This half of a hi-hat drop clutch carries the cymbal and falls with it; 10,000 a year, exposed to sweat. Datum: pull-rod axis, z 0 at the underside.

A hollow stem screws in from below: M12 x 1, threaded from z 2.5 to 15.5, with a 14 mm shoulder at z 0. An 18 mm rubber ring lies on the top face at z 19.3. Parallel to the rod, at x 7, y -23, an M5 bolt screws through; an 8 mm hexagon nut jams under it at z 8.5, and a 7.8 mm spring presses on it at z 19.3.

A steel hook at y 12 to 14.5 carries everything at z 8.5, with up to 300 N. Its toe ends at x -2.6, its shank starts at x 2.3, and it swings about x -1, z 40.5. The load must pull the hook in. When the hook comes down from above, it has to be pushed aside toward +x.

A barrel for the stem, an arm to the bolt and a catch for the hook make one zinc die casting, with both holes cored, drilled and tapped, then chromed. The barrel is 20 mm across; at the thinnest place, beside the cored pockets, 1.7 mm of wall is left round the M12 thread. The lug gives the M5 bolt 10.8 mm of thread.

The catch's lower edge lies at x 1, which is 2 mm past the hook's pivot. When the hook starts to slip off, the load on that edge turns it back. After rounding, the flat contact is 2.8 x 2.5 mm, or 7 mm², and sees 43 MPa at 300 N. The top edge of the catch slopes, to help push a descending hook aside.

Casting the catch on saves a part, but zinc wears under steel, so its edge is rounded 0.3 mm and its life needs testing. The square side is cored from above and below to keep the walls even.

CAD program (FreeCAD, mm):

```python
"""Lower body. The pull rod's axis is z; the underside, z 0 in the brief, lies at z 58.5 here."""

import FreeCAD as App
import Part
from FreeCAD import Vector
from math import atan2, cos, degrees, radians, sin, sqrt, tan

DRAFT = 1
SLOPE = tan(radians(DRAFT))
STEM_THREAD = 14
TOP_THREAD = 12
LOWER_Z, LUG_Z, LOWER_TOP, LOWER_R = 58.5, 67, 77.8, 10
RIGHT = 11.6
FLAT_Y = -9
WALL = 2.4
CORED_DEPTH = 8
CROWN, ARM_W, BLEND_R = 1, 9.2, 4
CORNER_R = 2
GUIDE_X = 7
GUIDE_Y = -23
GUIDE_D = 11
LEVER_Y = 12
LEVER_T = 2.5
PIVOT_X = -1
LATCH_X = 2  # the catch's edge lies this far past the pivot, so that the load draws the hook in
CATCH_W, CATCH_R, CATCH_Y = 5.2, 0.3, LEVER_Y + LEVER_T + 1.2
BOLT_D = 5

# Outlines run counterclockwise through arcs (x, y, radius, start, end), joined
# by straight lines. Hollow arcs run clockwise.


def drafted(arcs, z, depth, draft):
    """A prism that narrows from z over its depth."""
    rims = []
    for height in (0, depth):
        inset = abs(height) * tan(radians(draft))
        rim = []
        for x, y, radius, start, end in arcs:
            reach = radius - inset if end > start else radius + inset
            rim.append([
                Vector(x + reach * cos(radians(a)), y + reach * sin(radians(a)), z + height)
                for a in (start, (start + end) / 2, end)
            ])
        rims.append(rim)

    faces = []
    for rim in rims:
        edges = []
        for points, following in zip(rim, rim[1:] + rim[:1]):
            edges.append(Part.Arc(*points).toShape())
            if points[2].distanceToPoint(following[0]) > 1e-6:
                edges.append(Part.makeLine(points[2], following[0]))
        faces.append(Part.Face(Part.Wire(edges)))

    near, far = rims
    for i, (x, y, radius, start, end) in enumerate(arcs):
        side = Part.makeLine(near[i][0], far[i][0])
        faces.append(side.revolve(Vector(x, y, 0), Vector(0, 0, end - start), abs(end - start)))
        j = (i + 1) % len(arcs)
        if near[i][2].distanceToPoint(near[j][0]) > 1e-6:
            corners = [near[i][2], near[j][0], far[j][0], far[i][2], near[i][2]]
            faces.append(Part.Face(Part.makePolygon(corners)))
    return Part.makeSolid(Part.makeShell(faces))


def section(arc, angle, z, depth, draft, rounding):
    """Half section of a drafted corner, from its axis to the wall, with a rounded far edge."""
    x, y, radius, start, end = arc
    side = 1 if end > start else -1
    up = 1 if depth > 0 else -1
    a = radians(draft)
    out = Vector(cos(radians(angle)), sin(radians(angle)), 0)

    def point(offset, height):
        return Vector(x, y, z + up * height) + out * (radius + side * offset)

    # Centre of the rounding
    height = abs(depth) - rounding
    offset = -rounding / cos(a) - height * tan(a)
    wall_start = point(0, 0)
    wall_end, middle, floor = [
        point(offset + rounding * cos(t), height + rounding * sin(t))
        for t in (a, (a + radians(90)) / 2, radians(90))
    ]
    near, far = Vector(x, y, z), Vector(x, y, z + depth)
    edges = [Part.makeLine(near, wall_start), Part.makeLine(wall_start, wall_end)]
    if rounding > 0:
        edges.append(Part.Arc(wall_end, middle, floor).toShape())
    edges += [Part.makeLine(floor, far), Part.makeLine(far, near)]
    return Part.Face(Part.Wire(edges))


def rounded_block(arcs, z, depth, draft, rounding=0):
    """A drafted block with equal corners, built up around the axes of its arcs."""
    centres = [Vector(arc[0], arc[1], z) for arc in arcs]
    middle = Part.Face(Part.makePolygon(centres + centres[:1])).extrude(Vector(0, 0, depth))
    parts = []
    for i, arc in enumerate(arcs):
        start, end = arc[3:]
        if end < start:
            hollow = section(arc, 180, z, depth, draft, rounding)
            middle = middle.cut(hollow.revolve(centres[i], Vector(0, 0, 1), 360))
            continue
        corner = section(arc, start, z, depth, draft, rounding)
        parts.append(corner.revolve(centres[i], Vector(0, 0, 1), end - start))
        j = (i + 1) % len(arcs)
        if arcs[j][4] > arcs[j][3]:
            wall = section(arc, end, z, depth, draft, rounding)
            parts.append(wall.extrude(centres[j] - centres[i]))
    return middle.multiFuse(parts).removeSplitter()


def body_blank(top, step, bottom):
    """A drafted body with a rounded crown; below the step its front is flat."""
    blank = drafted(body_plan(LOWER_R, LOWER_R), top, bottom - top, DRAFT)
    rim = [e for e in blank.Edges if all(abs(v.Z - top) < 1e-5 for v in e.Vertexes)]
    blank = blank.makeFillet(CROWN - 0.1, rim)
    x = -2 * RIGHT
    front = Part.Face(Part.makePolygon([
        Vector(x, FLAT_Y, bottom),
        Vector(x, FLAT_Y - (step - bottom) * SLOPE, step),
        Vector(x, 2 * GUIDE_Y, step),
        Vector(x, 2 * GUIDE_Y, bottom),
        Vector(x, FLAT_Y, bottom),
    ])).extrude(Vector(4 * RIGHT, 0, 0))
    return blank.cut(front)


def body_plan(radius, back):
    """Barrel, square side and the arm to the gap bolt."""
    arm_x, tip = RIGHT - ARM_W, GUIDE_Y - 1
    # Centre of the blend between barrel and arm
    blend_x = arm_x - BLEND_R
    blend_y = -sqrt((radius + BLEND_R) ** 2 - blend_x**2)
    turn = degrees(atan2(blend_y, blend_x)) + 360
    return [
        (0, 0, radius, 90, turn),
        (blend_x, blend_y, BLEND_R, turn - 180, 0),
        (arm_x + CORNER_R, tip + CORNER_R, CORNER_R, 180, 270),
        (RIGHT - CORNER_R, tip + CORNER_R, CORNER_R, 270, 360),
        (RIGHT - CORNER_R, back - CORNER_R, CORNER_R, 0, 90),
    ]


def core(z, front, depth):
    """A cored pocket with a rounded floor, clear of the stem's thread."""
    left, right, back = RIGHT - ARM_W + WALL, RIGHT - 1.8, LOWER_R - WALL
    clear_r = STEM_THREAD / 2 + 0.7
    r = 0.75
    # Centre of the rounding between the left side and the clearance arc
    neck_x = left + r
    neck_y = sqrt((clear_r + r) ** 2 - neck_x**2)
    turn = degrees(atan2(neck_y, neck_x))
    outline = [
        (left + r, front + r, r, 180, 270),
        (right - r, front + r, r, 270, 360),
        (right - r, back - r, r, 0, 90),
        (left + r, back - r, r, 90, 180),
        (neck_x, neck_y, r, 180, 180 + turn),
        (0, 0, clear_r, turn, -turn),
        (neck_x, -neck_y, r, 180 - turn, 180),
    ]
    return rounded_block(outline, z, depth, 2 * DRAFT, 0.4)


parting, r = LOWER_TOP - CROWN, GUIDE_D / 2
body = body_blank(LOWER_TOP, LUG_Z, LOWER_Z)

# Lug for the gap bolt
lug_profile = [
    (0, LUG_Z),
    (r - (parting - LUG_Z) * SLOPE, LUG_Z),
    (r, parting),
    (r - 0.5, LOWER_TOP),
    (0, LOWER_TOP),
    (0, LUG_Z),
]
lug = Part.Face(
    Part.makePolygon([Vector(GUIDE_X, GUIDE_Y + d, z) for d, z in lug_profile])
).revolve(Vector(GUIDE_X, GUIDE_Y, 0), Vector(0, 0, 1), 360)
body = body.fuse(lug).removeSplitter()

# The square side is cored out from below, and with the arm from the top
body = body.cut(core(LOWER_Z, FLAT_Y + 1.7, CORED_DEPTH))
body = body.cut(core(LOWER_TOP, GUIDE_Y + r, -CORED_DEPTH))

# Catch for the hook, with a lead-in on top and a rounded edge below
catch_l = CATCH_Y - LOWER_R + WALL
catch_x = PIVOT_X + LATCH_X + (parting - LUG_Z) * SLOPE - CATCH_W / 2
catch_y = CATCH_Y - catch_l / 2
dx, dy = CATCH_W / 2 - 0.8, catch_l / 2 - 0.8
catch_plan = [
    (catch_x - dx, catch_y - dy, 0.8, 180, 270),
    (catch_x + dx, catch_y - dy, 0.8, 270, 360),
    (catch_x + dx, catch_y + dy, 0.8, 0, 90),
    (catch_x - dx, catch_y + dy, 0.8, 90, 180),
]
lead_in = rounded_block(catch_plan, parting, CROWN, 30)
catch = rounded_block(catch_plan, parting, LUG_Z - parting, DRAFT, CATCH_R)
body = body.fuse(lead_in).fuse(catch).removeSplitter()

# Bores for the top thread and the gap bolt
body = body.cut(Part.makeCylinder(TOP_THREAD / 2, LOWER_TOP))
body = body.cut(Part.makeCylinder(BOLT_D / 2, LOWER_TOP, Vector(GUIDE_X, GUIDE_Y, 0)))

result = body
Part.show(result)
```
